- Turns a small stepper's swing into the pull that opens and closes a spotlight's iris.
- Motor shaft: 5 mm with a flat 2 mm from its centre. Its end lies 1.6 mm short of the plane where the crank meets the link.
- The crank is already on the iris when the motor's shaft arrives, unseen, from the other side.
- Link: turns on a shoulder screw with an M3 thread 4.5 mm long. Its joint must move 8.5 mm, end to end, for 60 degrees of motor swing.
- Torque: 130 N mm at most, in both directions, driven against end stops at each start.
- No play on the shaft; it must come off for service.
- Warm, dry; 1,500 a year.

A 60 degree swing moves the joint by a chord equal to its radius, so the throw is 8.5 mm. At that radius 130 N mm is only 15 N, and 6061-T6 aluminium is ample.

The shape is a plain block, 20.5 x 12 x 8 mm, sawn from flat bar, drilled and tapped. The reamed 5 mm bore holds 5.65 mm of the shaft. An M3 set screw from the side, 5 mm from the link face, presses on the flat: it takes out the play and comes loose for service. I drill its cross hole before reaming, so no burr is left in the bore.

The shaft comes in blind, so the bore's motor end has a 90 degree countersink, 6.5 mm wide, to catch it. The M3 hole for the shoulder screw goes right through, with 4.5 mm of metal between it and the bore.

The model, in FreeCAD:

```python
"""Crank."""

import FreeCAD as App
import Part
from FreeCAD import Vector

shaft_d = 5
crank_r = 8.5
crank_w = 12
crank_t = 8
crank_set = 5
crank_lead = 6.5

crank = Part.makeBox(crank_r + crank_w, crank_w, crank_t, Vector(-crank_w / 2, -crank_w / 2, 0))
shaft = Part.makeCylinder(shaft_d / 2, crank_t)
# the cone finds the motor's shaft, which comes in blind
lead = Part.makeCone(crank_lead / 2, 0, crank_lead / 2, Vector(0, 0, crank_t), Vector(0, 0, -1))
pin = Part.makeCylinder(1.5, crank_t, Vector(crank_r, 0, 0))
set_screw = Part.makeCylinder(1.5, crank_w, Vector(0, 0, crank_set), Vector(0, 1, 0))

result = crank.cut(shaft).cut(lead).cut(pin).cut(set_screw)
Part.show(result)
```
